- Carries one ring of magnets on a servo motor's rotor. Four cores in line make up 160 mm of magnetic length.
- Shaft: 38.04 mm, ground; the cores are shrunk on.
- Six magnets per core, glued: 30 mm wide, 40 mm long, 5.8 mm thick, flat at the back and rounded outside to a 36 mm radius.
- Each core must stand 5° further round than the one before it, to even out the cogging. The shaft gives no angular reference.
- Torque: 45 Nm peak, shared by the four; 3,000 rpm.
- The magnets' flux passes through the core and is nearly steady.
- 1,600 a year, too few for a stamping tool at the cost aimed at.

Six flat-backed magnets want a hexagon. Bright bar 60.325 mm across flats puts each flat 30.2 mm from the axis, which brings the magnets out to 36 mm. The flats need no machining. The flux is nearly steady, so solid steel can replace laminations; its small eddy loss remains to be measured.

Each core is sawn and faced to 40 mm, then bored and ground to 38 mm. The 0.04 mm shrink fit grips several hundred Nm, far above its share of the torque.

Dowel pins set the angle. One face has a 4.2 mm hole, the other a 3.98 mm hole turned 5° from it, both 7.5 mm deep. A pin pressed into one core slips into the next, so four identical cores build the stagger by themselves. The holes lie 26.5 mm out, near the hexagon's corners, where the steel is deepest.

The model, in FreeCAD:

```python
"""Rotor core."""

import FreeCAD as App
import Part
from FreeCAD import Vector
from math import cos, radians, sin

EDGE = 0.5
STACK_L = 160
SLOTS = 18
POLES, CORE_FLATS, CORE_BORE, CORES = 6, 60.325, 38, 4
CORE_L, SKEW = STACK_L // CORES, 360 / SLOTS / CORES  # the rings of magnets are staggered over one slot pitch, which cancels the cogging
CORE_PIN_R = 26.5
CORE_PIN_DEPTH = 7.5
CORE_PIN_HOLES = (4.2, 3.98)


def circle(radius, count, start=0):
    return [Vector(radius * cos(radians(start + 360 * k / count)), radius * sin(radians(start + 360 * k / count)), 0) for k in range(count)]


def bore(d, length, edge=EDGE):
    """A through bore along Z, with a lead-in at each end."""
    r = d / 2
    points = [(0, 0), (r + edge, 0), (r, edge), (r, length - edge), (r + edge, length), (0, length), (0, 0)]
    profile = Part.Face(Part.makePolygon([Vector(x, 0, z) for x, z in points]))
    return profile.revolve(Vector(0, 0, 0), Vector(0, 0, 1), 360)


def blind_hole(spot, top, d, depth):
    return Part.makeCylinder(d / 2, depth, spot + Vector(0, 0, top - depth))


CORE_PINS_AT = [circle(CORE_PIN_R, 1, angle)[0] for angle in (0, SKEW)]

corners = circle(CORE_FLATS / 2 / cos(radians(180 / POLES)), POLES)
core = Part.Face(Part.makePolygon(corners + corners[:1])).extrude(Vector(0, 0, CORE_L))
core = core.cut(bore(CORE_BORE, CORE_L))
for spot, d, top in zip(CORE_PINS_AT, CORE_PIN_HOLES, (CORE_PIN_DEPTH, CORE_L)):
    core = core.cut(blind_hole(spot, top, d, CORE_PIN_DEPTH))

result = core
Part.show(result)
```
